- Holds the motor that turns a welding spindle by toothed belt, and sets the belt's tension.
- Datum: spindle axis; x right, y rearward. The part sits on the top face of the slide behind the spindle.
- Slide: M5 threads at (-42, 63) and (-28.5, 56).
- Motor above: axis at (-48.7, 0), 22 mm pilot, M3 threads on a 31 mm square, 0.45 kg. Its pulley hangs below.
- The motor must shift 2 mm either way along x.
- A sensor with an M5 × 0.5 thread points down at (-20, 0).
- A stop screw, M4, points down at (-17.3, 10) and meets heads on the spindle's pulley. Spindle torque is up to 1.5 N m.
- Sensor leads rise on the spindle axis; keep 10 mm clear of it.
- The screws are reached from above.
- Quantity: 100 a year.

Everything here lies in one plane, so a flat plate does the job. I choose 4 mm S235, laser-cut. The sensor's fine thread gets eight turns in steel. The stop screw takes 1.5 N m / 0.020 m = 75 N, and its thread also sits directly in the plate.

The outline is 60 × 96 mm. Its right edge stops 12 mm short of the spindle axis, which leaves the leads free. The two slide screws pass through slots, 4 mm between centres along x. Loosening them slides the whole plate, with the motor, to tension the belt. They lie behind the motor, so a key reaches them from above.

Sensor and stop move with the plate, so the home position is checked again after tensioning. The motor's pilot hole has 0.2 mm of play. Only the two threads need a drilling jig after the laser.

The model, in CadQuery:

```python
"""Stepper plate. The spindle axis stands at x = 0, y = R_Y = -110, and the slide's top face is z = 0."""

import math
import cadquery as cq

SIDES = (-1, 1)
CLEARANCE = {3: 3.4, 4: 4.5, 5: 5.5, 6: 6.6, 8: 9, 12: 13}
R_Y = -110
BELT_CENTRES = 48.7
BELT_PLAY = 4
STEPPER_BOLTS = 31
STEPPER_PILOT = 22
STEPPER_PLATE_T = 4
R_STOP_TURN = -30


def corners(a, b=None, about=(0, 0)):
    return [(about[0] + i * a / 2, about[1] + j * (b or a) / 2) for i in SIDES for j in SIDES]


R_SENSOR_R = 20
STEPPER_PLATE_BOLTS = [(-42, -47), (-28.5, -54)]
R_SENSOR_THREAD = (-R_SENSOR_R, R_Y)
R_STOP_THREAD = (
    -R_SENSOR_R * math.cos(math.radians(R_STOP_TURN)),
    R_Y - R_SENSOR_R * math.sin(math.radians(R_STOP_TURN)),
)

plate = (
    cq.Workplane("XY")
    .center(-42, -88)
    .rect(60, 96)
    .extrude(STEPPER_PLATE_T)
    .edges("|Z")
    .fillet(4)
    .faces(">Z")
    .workplane(origin=(0, 0, 0))
    .pushPoints([(-BELT_CENTRES, R_Y)])
    .hole(STEPPER_PILOT + 0.2)
    .pushPoints(corners(STEPPER_BOLTS, about=(-BELT_CENTRES, R_Y)))
    .hole(CLEARANCE[3])
    .pushPoints(STEPPER_PLATE_BOLTS)  # the plate slides to tension the belt
    .slot2D(BELT_PLAY + CLEARANCE[5], CLEARANCE[5])
    .cutThruAll()
    .pushPoints([R_SENSOR_THREAD])
    .hole(5)
    .pushPoints([R_STOP_THREAD])
    .hole(4)
)

result = plate
```
